Design the track for a miniature thrust bearing inside a door hinge. Two face each other in every bearing, and one shape should serve both places.

Heights are from the floor of the brass cup that holds them.
- Cup: 11 mm bore. A lip, rolled in once the tracks and balls are in place, narrows its mouth to 10 mm between 3.9 and 4.25 mm.
- The lower track rests on the floor. The upper one must stand out of the mouth to 4.4 mm, bear on a flat brass face there, turn freely, and not fall out.
- Between them: twelve 2 mm hardened steel balls on an 8.5 mm circle, without a cage.
- A 5.9 mm pin passes through without touching.
- Worst load: 600 N along the pin on one bearing, with slow swings, 200,000 of them.
- Greased once; dry rooms.
- Eight per hinge, so 240,000 a year.

With 50 N on each 2 mm ball, the track has to be hard: bearing steel 100Cr6 at 60 HRC. At this number it is cold formed with the groove coined in, pierced, hardened, ground on the back to thickness, and barrel polished.

The groove's radius is 1.05 mm, slightly more than the ball's, and it is 0.3 mm deep. Two tracks and the balls must make 4.4 mm, so each is (4.4 − 2) / 2 + 0.3 = 1.5 mm thick.

The back has a boss, 9.6 mm across and 0.7 mm high. On the upper track it passes the mouth with 0.2 mm all round, while the 10.8 mm rim stays caught beneath the lip, 0.2 mm clear of it. On the lower track the same boss simply stands on the floor. Either way it lies under the ball circle, so the load goes straight through.

The 6.2 mm bore clears the pin, and the rim's corners are rounded to 0.3 mm, which suits forming.

The model, in CadQuery:

```python
"""Race. The boss stands on z = 0 and the groove looks up."""

import cadquery as cq

BEARING_ROOM = 5.7
END_PLAY = 0.2          # of the door leaf
UNIT_L = BEARING_ROOM - END_PLAY / 2            # from the cup's underside to the back of the upper track
BALL_D = 2
TRACK_D = 8.5
GROOVE_R, GROOVE_DEPTH = 1.05, 0.3  # coined and barrel polished
RACE_D, RACE_BORE, RACE_R = 10.8, 6.2, 0.3
BOSS_D, BOSS_H = 9.6, 0.7           # bears on the cup's floor, or through the cup's mouth on the flat brass face
FLOOR_T = 1.2
RACE_T = (UNIT_L - FLOOR_T - BALL_D) / 2 + GROOVE_DEPTH

section = [
    (RACE_BORE / 2, 0), (BOSS_D / 2, 0), (BOSS_D / 2, BOSS_H), (RACE_D / 2, BOSS_H),
    (RACE_D / 2, RACE_T), (RACE_BORE / 2, RACE_T),
]

groove = (
    cq.Workplane("XZ")
    .moveTo(TRACK_D / 2, RACE_T - GROOVE_DEPTH + GROOVE_R)
    .circle(GROOVE_R)
    .revolve(360, (0, 0, 0), (0, 1, 0))
)

result = (
    cq.Workplane("XZ")
    .polyline(section).close()
    .revolve(360, (0, 0, 0), (0, 1, 0))
    .edges("%CIRCLE").edges(cq.selectors.RadiusNthSelector(-1)).fillet(RACE_R)
    .cut(groove)
)
```
